This is the front or rear half of a drone's landing gear, and it is also the aircraft's only landing spring.

Datum: the middle of the clamped length, 213 mm above the ground.
- Two clamps under the belly, at 72 mm to each side, have 16 mm grooves, 18 mm wide. A landing with drift, forward, back or sideways, must not turn the part in them. Between each clamp's halves is a level 4.2 mm seat, square to the groove, for a 4 mm pin 24 mm long.
- It stands on two rubber feet with 16.1 mm bores, 36 mm long. Their axes lie fore and aft, 270 mm to each side and 199.5 mm below the datum, centred 37 mm outward along the aircraft.
- A brace ties each foot's inner end, 7 mm inward of the datum, to the belly.
- Level touchdown of 30 kg at 1.0 m/s: 15 J, half of it here, without a set.
- A scanner hangs between the two halves and must pass freely.
- Wet grass, grit. 400 a year.

To take 7.5 J and spring back, the part needs high yield strength more than stiffness. I use 42CrMo4 tube, bent soft, drilled, then hardened and tempered to a yield strength of at least 1,200 MPa, blasted, and painted against rust. Pickling in acid could make steel this hard brittle.

The grooves and feet set 16 mm outside. A 0.6 mm wall keeps the hoop near 0.25 kg and lets it flex. Reckoned as straight beams without the braces, each foot takes its 3.75 J in 11.7 mm, at 640 N. With a lever of 189 mm to the clamp's edge that is 121 N m, or about 1,120 MPa in the tube's 108 mm³ section modulus. The usual temper, with 900 MPa yield, is too soft for that, so I ask for the harder one, whose 1,200 MPa is 7% above the stress. Whether it takes the energy without a set has to be shown by drop tests.

One tube makes everything: foot, raked leg, crossbar, leg and foot, so there is no weld in the spring. The legs rake outward and away from the scanner, and the feet run back past the crossbar's line to meet the braces. All four bends have a 32 mm radius, twice the diameter, so one bending tool serves.

A 4 mm hole passes level through the crossbar at each clamp. A pin there locks the hoop against turning, which friction on a thin tube might not.

The model, in build123d:

```python
"""Hoop. One tube: foot, raked leg, crossbar, leg and foot. Its origin is the crossbar's middle."""

from build123d import *

BELLY_Z = 226
LEG_D, LEG_WALL, LEG_BEND = 16, 0.6, 32  # 42CrMo4, tempered to a yield strength of at least 1,200 MPa
HOOP_Y, HOOP_TOP_X, SKID_X = 235, 205, 270
LEG_CLAMP = (18, 40, 13)
LEG_CLAMP_X = 72
HOOP_PIN = 4
HOOP_PIN_LENGTH = 24
HOOP_Z = BELLY_Z - LEG_CLAMP[2]
FOOT_D = 27
SKID_Z = FOOT_D / 2
TOE_Y, HEEL_Y = 374, 228
SIDES = (1, -1)
HOOP_PATH = [(s * x, HOOP_Y - y, z - HOOP_Z) for s in SIDES for x, y, z in [(SKID_X, HEEL_Y, SKID_Z), (SKID_X, TOE_Y, SKID_Z), (HOOP_TOP_X, HOOP_Y, HOOP_Z)][::s]]

with BuildPart() as hoop:
    with BuildLine() as path:
        FilletPolyline(*HOOP_PATH, radius=LEG_BEND)
    with BuildSketch(Plane(HOOP_PATH[0], z_dir=(0, -1, 0))):
        Circle(LEG_D / 2)
        Circle(LEG_D / 2 - LEG_WALL, mode=Mode.SUBTRACT)
    sweep(path=path.wire())
    with GridLocations(2 * LEG_CLAMP_X, 0, 2, 1):
        Cylinder(HOOP_PIN / 2, HOOP_PIN_LENGTH, rotation=(90, 0, 0), mode=Mode.SUBTRACT)

result = hoop.part
```
